- Drives a robot's forearm gear without play, together with a narrow second gear that turns on it.
- Datum: the output face of a strain wave unit, with a 40 mm pilot bore 4 deep and sixteen M3 threads on a 62 mm circle.
- Mate: 80 teeth, module 1.5, from 0 to 16 mm, at 100.5 mm centres; ratio 80:54.
- The second gear takes 10 to 16 mm and has a 25.03 mm bore. A spiral ring, 1 mm thick, for a 25 mm shaft keeps it on.
- Six springs, 8 mm across, 14 long free and 11.6 fitted, lie half in each gear at radius 21, every 60° from 0°. Each pushes with 82 N.
- A 3 mm service pin passes both gears at radius 25, 90°.
- The motor's end screw, on the axis behind the datum, must stay in reach.
- Peak 55 N m here. Greased. 1,000 a year.

Tooth load settles the material. The peak gives 55 / 0.0405 = 1,360 N, and the springs add 255 N. On a 10 mm face that is 1,620 / (10 × 1.5 × 0.41) = 263 MPa at the root. Heat-treated 42CrMo4 takes it, with the teeth induction hardened against wear.

The blank is turned and the 54 teeth are hobbed. A 39.98 mm pilot, 3 mm long, centres it on the unit. Sixteen M3 screws drive it by grip: at 2.5 kN each, 16 × 2,500 × 0.12 × 0.031 = 149 N m. Their heads are sunk 3.5 mm, clear of the second gear.

That gear turns on a ground 25 mm land with a groove for the ring. Six pockets, 4.1 mm deep, take half of each spring. They are as long as the free spring, so it drops in slack and is loaded only when the gears are wound against each other. The pin's hole is reamed right through. A 16 mm bore leaves the end screw open to a key.

The model, in build123d:

```python
"""J4 pinion; z = 204 on the output face of the strain wave unit, the teeth toward +z."""

import math
from typing import NamedTuple
from build123d import *

TIGHT = 0.008  # a k5 shaft in its bearing
SLIP = 0.02  # of a pilot in its seat, and of a dowel in the piece that comes off


def polar(radius, angle, about=(0, 0)):
    return about[0] + radius * math.cos(math.radians(angle)), about[1] + radius * math.sin(math.radians(angle))


def circle_of(count, diameter, start=0, about=(0, 0)):
    return [polar(diameter / 2, start + 360 * k / count, about) for k in range(count)]


def pad(x0, x1, y0, y1, r):
    """The four corner circles of a rounded rectangle."""
    return [(x1 - r, y1 - r, r), (x0 + r, y1 - r, r), (x0 + r, y0 + r, r), (x1 - r, y0 + r, r)]


def spoke(angle, circles, about=(0, 0)):
    """Circles that lie so far out along a spoke, and so far anticlockwise of it."""
    return [(*polar(aside, angle + 90, polar(out, angle, about)), r) for out, aside, r in circles]


def tangents(circles, grow=0):
    """Where a band round circles (x, y, r) meets and leaves each one, anticlockwise; a negative r is a hollow."""
    normals = []
    for (x0, y0, r0), (x1, y1, r1) in zip(circles, circles[1:] + circles[:1]):
        normals.append(math.degrees(math.atan2(y1 - y0, x1 - x0) - math.acos((r0 - r1) / math.hypot(x1 - x0, y1 - y0))))
    arcs = []
    for (x, y, r), into, out in zip(circles, normals[-1:] + normals, normals):
        sweep = (out - into) % 360 - 360 * (r < 0)
        arcs.append([polar(r + grow, into + sweep * part, (x, y)) for part in (0, 0.5, 1)])
    return arcs


def band(circles, grow=0):
    """The face inside a band of straights and arcs round circles, grown by so much."""
    if len(circles) == 1:
        return Face(Wire.make_circle(circles[0][2] + grow, Plane(circles[0][:2])))
    arcs, edges = tangents(circles, grow), []
    for arc, following in zip(arcs, arcs[1:] + arcs[:1]):
        edges += [Edge.make_three_point_arc(*arc), Edge.make_line(arc[2], following[0])]
    return Face(Wire(edges))


def prism(circles, plane, start, end, grow=0, draft=0, edge=0):
    """A band raised from start to end along the plane's normal, narrowing by the draft, its far edge rounded."""
    with BuildPart() as body:
        outline = band(circles, grow)
        extrude(outline, abs(end - start), taper=draft)
        if edge:
            fillet(body.faces().sort_by(Axis.Z)[-1].edges(), edge)
    solid = body.part.solid() if end > start else body.part.solid().mirror(Plane.XY)
    return solid.moved(plane.offset(start).location)


def slab(circles, axis, start, end, **how):
    """A prism between two coordinates on the x, y or z axis."""
    way = -1 if axis == "y" else 1
    return prism(circles, {"x": Plane.YZ, "y": Plane.XZ, "z": Plane.XY}[axis], way * start, way * end, **how)


def rod(diameter, axis, start, end, at=(0, 0), **how):
    return slab([(*at, diameter / 2)], axis, start, end, **how)


def spot(facing, at, point=(0, 0)):
    """The point in space that lies at so much along the axis of facing, such as "-y"."""
    u, v = point
    return {"x": (at, u, v), "y": (u, at, v), "z": (u, v, at)}[facing[1]]


def stand(facing, at, point=(0, 0), spin=0):
    """The place of a piece whose own z looks that way."""
    way = spot(facing, int(facing[0] + "1"))
    return Plane(spot(facing, at, point), x_dir=(0, 1, 0) if facing[1] == "x" else (1, 0, 0), z_dir=way).location * Rot(0, 0, spin)


PITCH = {3: 0.5, 4: 0.7, 5: 0.8, 6: 1, 8: 1.25, 10: 1.5, 12: 1.75, 14: 2}
TAP_DRILL = {3: 2.5, 4: 3.3, 5: 4.2, 6: 5, 8: 6.8, 10: 8.5, 12: 10.2, 14: 12}
CLEAR = {3: 3.4, 4: 4.5, 5: 5.5, 6: 6.6, 8: 9, 10: 11, 14: 15.5}
HEAD_ROOM = {3: 6, 4: 8, 5: 10, 6: 11, 8: 15}
DRILL_POINT = math.tan(math.radians(20))  # height of a 140 degree point, by its radius
LEAD_IN = 0.5
LIP_SLOPE = math.tan(math.radians(25))  # of the cone on which a shaft enters a lip seal (DIN 3760)


class Holes(NamedTuple):
    """Like holes whose mouths lie at so much along an axis and look one way."""

    facing: str
    at: float
    points: list
    d: float
    depth: float
    kind: str = "drilled"  # or tapped, reamed, sunk (flat-bottomed)
    through: bool = False
    frame: Location = Location()  # for holes that lie aslant

    @property
    def drilled_depth(self):
        return self.depth + (3 * PITCH[self.d] if self.kind == "tapped" and not self.through else 0)

    def section(self):
        core = (TAP_DRILL[self.d] if self.kind == "tapped" and not self.through else self.d) / 2
        point = 0 if self.through or self.kind == "sunk" else core * DRILL_POINT
        points = [(0, 0), (self.d / 2, 0), (self.d / 2, -self.depth), (core, -self.depth), (core, -self.drilled_depth), (0, -self.drilled_depth - point)]
        return list(dict.fromkeys(points))


def tapped(facing, at, points, size, depth, through=False):
    return Holes(facing, at, points, size, depth, "tapped", through)


def passing(facing, at, points, size, depth):
    """Clearance holes for screws of that size."""
    return Holes(facing, at, points, CLEAR[size], depth, "drilled", True)


def sunk(facing, at, points, size, depth):
    """Counterbores for the heads of screws of that size."""
    return Holes(facing, at, points, HEAD_ROOM[size], depth, "sunk")


def spun(section):
    """The solid of a section (radius, z) about z."""
    return Solid.revolve(Face(Wire.make_polygon([(r, 0, z) for r, z in section])), 360, Axis.Z)


def cut(*features):
    """Takes holes and bores out of the part that is being built."""
    for feature in features:
        tool = spun(feature.section())
        add([tool.moved(feature.frame * stand(feature.facing, feature.at, point)) for point in feature.points], mode=Mode.SUBTRACT)


def remove(*solids):
    for solid in solids:
        add(solid, mode=Mode.SUBTRACT)


class Turned(NamedTuple):
    """A round piece from z = start up: the steps (diameter, z of its top) of its outside and of its bore."""

    start: float
    outside: list
    inside: list = []
    edge: float = LEAD_IN
    cones: tuple = (0, 0)  # what a seal's lead-in takes off the diameter of its lower and of its upper end

    def flank(self, steps, way):
        """Points (radius, z) up one flank, with every outer corner chamfered; way is 1 outside and -1 in the bore."""
        points, z = [], self.start
        for k, (d, top) in enumerate(steps):
            r = d / 2
            for end, other, turn in ((z, k - 1, 1), (top, k + 1, -1)):
                drop = (d - steps[other][0]) * way / 2 if 0 <= other < len(steps) else 99
                edge = min(self.edge, drop / 2, (top - z) / 3)
                cone = self.cones[turn < 0] / 2 if drop == 99 else 0
                if cone and way < 0:  # the rim between cone and bore may be narrow
                    edge = min(edge, 0.4 * (self.outside[min(turn, 0)][0] / 2 - cone - r))
                if cone and way > 0:
                    points += [(r - cone, end), (r, end + turn * cone / LIP_SLOPE)][::turn]
                elif drop > TIGHT:
                    points += [(r - way * edge, end), (r, end + turn * edge)][::turn]
                else:  # an inner corner, or the ramp onto a bearing's seat
                    points.append((r, end + turn * self.edge * (drop > 0)))
            z = top
        return points

    def section(self):
        bore = self.flank(self.inside, -1)[::-1] if self.inside else [(0, self.outside[-1][1]), (0, self.start)]
        return self.flank(self.outside, 1) + bore


def turn(piece):
    """Adds a turned body to the part that is being built."""
    revolve(Face(Wire.make_polygon([(r, 0, z) for r, z in piece.section()])), Axis.Z)


def involute(module, teeth, backlash):
    """Radius and half angle up one flank of a tooth, from its root to its tip."""
    pitch, pressure = module * teeth / 2, math.radians(20)
    base, root, tip = pitch * math.cos(pressure), pitch - 1.25 * module, pitch + module
    start = max(base, root)
    points = []
    for radius in [root] * (root < base) + [start + (tip - start) * part for part in (0, 0.35, 1)]:
        roll = math.acos(min(base / radius, 1))
        half = (math.pi * module - 2 * backlash) / (4 * pitch) + math.tan(pressure) - pressure - math.tan(roll) + roll
        points.append((radius, math.degrees(half)))
    return points


def gear_face(module, teeth, backlash):
    """The section of a spur gear, one tooth on x."""
    flank, edges = involute(module, teeth, backlash), []
    for k in range(teeth):
        rising, falling = ([polar(r, 360 * k / teeth + way * a) for r, a in flank] for way in (-1, 1))
        for run in (rising, falling):
            edges += [Edge.make_line(*run[:2])] * (len(run) > 3) + [Edge.make_three_point_arc(*run[-3:])]
        edges += [Edge.make_line(rising[-1], falling[-1]), Edge.make_line(falling[0], polar(flank[0][0], 360 * (k + 1) / teeth - flank[0][1]))]
    return Face(Wire(edges))


class Teeth(NamedTuple):
    module: float
    count: int
    start: float
    end: float
    backlash: float = 0.06

    @property
    def tip_d(self):
        return self.module * (self.count + 2)


def hob(teeth):
    """Cuts the gaps between the teeth out of the part that is being built."""
    gaps = band([(0, 0, teeth.tip_d / 2 + 2)]) - gear_face(teeth.module, teeth.count, teeth.backlash)
    extrude(Pos(0, 0, teeth.start) * gaps, teeth.end - teeth.start, dir=(0, 0, 1), mode=Mode.SUBTRACT)


RING_T, RING_GROOVE = 1, 0.6  # of the spiral retaining rings


class Split(NamedTuple):
    """A gear without play: its loose half is wound up by one tooth against six springs, so that the halves press on opposite flanks.
    A service pin holds it so until it is in mesh: the pin's holes in the two halves line up only when it is wound."""

    teeth: Teeth  # of the fixed half
    end: float  # of the loose half
    land: float  # the diameter that the loose half turns on
    radius: float  # of the springs
    wire: float
    spring_d: float
    coils: int
    fitted: float
    free: float
    corner: float  # of the springs' pockets
    pin: tuple  # diameter, radius and angle of the service pin, which lies midway between two springs
    wrench: tuple  # diameter and radius of the two holes for the pin wrench

    @property
    def angles(self):
        return [self.pin[2] + 30 + 60 * k for k in range(6)]

    def pin_hole(self, facing, at, depth):
        return Holes(facing, at, [polar(*self.pin[1:])], self.pin[0], depth, "reamed", True)

    @property
    def loose_holes(self):
        (d, radius), face, thickness = self.wrench, self.teeth.end, self.end - self.teeth.end
        return self.pin_hole("-z", face, thickness), Holes("-z", face, circle_of(2, 2 * radius, self.pin[2] + 60), d, thickness, through=True)

    @property
    def loose(self):
        return self.teeth._replace(start=self.teeth.end, end=self.end)

    @property
    def blank(self):
        return Turned(self.teeth.end, [(self.teeth.tip_d, self.end)], [(self.land + 0.03, self.end)], 0.3)

    @property
    def play(self):
        """The angle through which either half would turn from flank to flank."""
        return math.degrees(4 * self.teeth.backlash / (self.teeth.module * self.teeth.count))

    @property
    def groove(self):
        return self.land - 2 * RING_GROOVE, self.end + 0.1, self.end + RING_T + 0.2

    @property
    def depth(self):
        return self.spring_d / 2 + 0.1

    def pocket(self, way):
        """A pocket as long as the free spring, which bears on its anticlockwise (1) or its clockwise (-1) end."""
        half = self.spring_d / 2 + self.corner
        return self.radius - half, self.radius + half, *sorted(way * v for v in (self.fitted / 2, self.fitted / 2 - self.free))

    def pockets(self, way):
        outline = pad(*self.pocket(way), self.corner)
        return [slab(spoke(a - self.play * (way > 0), outline), "z", self.teeth.end, self.teeth.end + way * self.depth) for a in self.angles]

    def ring_groove(self):
        d, start, end = self.groove
        return rod(self.land + 2, "z", start, end) - rod(d, "z", start, end)

    def springs(self):
        return [Rot(0, 0, a) * Pos(self.radius, -self.fitted / 2, self.teeth.end) * Rot(-90, 0, 0) for a in self.angles]


WAVE_PILOT_H = 3
WAVE_OUTPUT = 14
WAVE_PILOT = 40
WAVE_OUTPUT_HOLES = tapped("+z", WAVE_OUTPUT, circle_of(16, 62), 3, 8)
J4_WHEEL, J4_PINION = Teeth(1.5, 80, 204, 220), Teeth(1.5, 54, 204, 214)
J4_SPLIT = Split(J4_PINION, J4_WHEEL.end, 25, 21, 1.4, 8, 4, 11.6, 14, 1.5, (3, 25, 90), (4, 32))  # 82 N a spring: no play up to 15 N m at J4
J4_PINION_BLANK = Turned(
    J4_PINION.start - WAVE_PILOT_H,
    [(WAVE_PILOT - SLIP, J4_PINION.start), (J4_PINION.tip_d, J4_PINION.end), (J4_SPLIT.land, J4_SPLIT.end + 2.6)],
    [(16, J4_SPLIT.end + 2.6)],
)
J4_PINION_HOLES = [
    passing("+z", J4_PINION.end, WAVE_OUTPUT_HOLES.points, 3, J4_PINION.end - J4_PINION.start), sunk("+z", J4_PINION.end, WAVE_OUTPUT_HOLES.points, 3, 3.5),
    J4_SPLIT.pin_hole("+z", J4_PINION.end, J4_PINION.end - J4_PINION.start),
]

with BuildPart() as pinion:
    turn(J4_PINION_BLANK)
    hob(J4_PINION)
    remove(J4_SPLIT.pockets(-1), J4_SPLIT.ring_groove())
    cut(*J4_PINION_HOLES)

result = pinion.part
```
